Background: a roller conveyor stands on telescopic legs. On each long side, one of these parts ties the upper halves of the front and rear leg together.

- It is welded between two upright tubes, 70 square with a 5 wall, mild steel. Their facing sides are 1,030 apart.
- Height available: from 520 above the floor, where the lower leg halves end, to 615, where the conveyor's side begins.
- Some room must stay above the lower legs for height setting.
- A 100 kg carton that runs into the end stop pushes the stand lengthwise with about 700 N, 710 above the floor.
- Painted, dry hall.
- Two per conveyor, 300 a year.

The stand must not rack when a carton runs into its end stop, so the corner joints have to be stiff in bending.

A closed tube welds all round and gives that. This is 60 x 60 x 5 box section in S235, sawn square to 1,030. No other work is needed.

Even if one side takes the whole push, its two legs share it. That makes about 350 x 0.71 = 249 Nm at a corner, or 15 MPa in the tube, so strength isn't the limit. The 5 mm wall equals that of the uprights, which suits the seam.

In the 95 mm of height, a 60 tube leaves 35 to share between leg setting below and the conveyor above.

The model, in build123d:

```python
"""Stretcher."""

from types import SimpleNamespace as Size
from build123d import *

HANG = (Align.CENTER, Align.CENTER, Align.MAX)
CONVEYOR = Size(x=255, y=-2890, w=876, long=1460, legs=1100)
LEG = Size(side=80, wall=4, r=8, z=145, top=520, cap=15, sole=20, bolts=(375, 430))
INSERT = Size(side=70, wall=5, r=10, z=300, taps=(320, *LEG.bolts, 485))  # slides in the leg; its screws draw it against the leg's front wall
BRACE = Size(side=60, wall=5, r=10, z=(175, 335), stretcher=565, holes=120)


def drill(*patterns):
    """Cuts hole patterns into the piece that is being built."""
    for h in patterns:
        with Locations(h.face), Locations(*h.at):
            Cylinder(h.d / 2, h.depth, align=HANG, mode=Mode.SUBTRACT)
            if h.drilled > h.depth:
                Cylinder(h.core / 2, h.drilled, align=HANG, mode=Mode.SUBTRACT)
            if h.counter:
                Cylinder(h.counter[0] / 2, h.counter[1], align=HANG, mode=Mode.SUBTRACT)
            if h.sink:
                Cone(h.d / 2, h.sink / 2, (h.sink - h.d) / 2, align=HANG, mode=Mode.SUBTRACT)


def box_section(w, h, wall, r):
    with BuildSketch() as section:
        RectangleRounded(w, h, r)
        RectangleRounded(w - 2 * wall, h - 2 * wall, r - wall, mode=Mode.SUBTRACT)
    return section.sketch


def tube(w, h, wall, r, long, *patterns, start=0):
    """A sawn length of box section along z."""
    with BuildPart() as piece:
        extrude(Pos(0, 0, start) * box_section(w, h, wall, r), long)
        drill(*patterns)
    return piece.part


STRETCHER_LONG = CONVEYOR.legs - INSERT.side

result = tube(BRACE.side, BRACE.side, BRACE.wall, BRACE.r, STRETCHER_LONG)
```
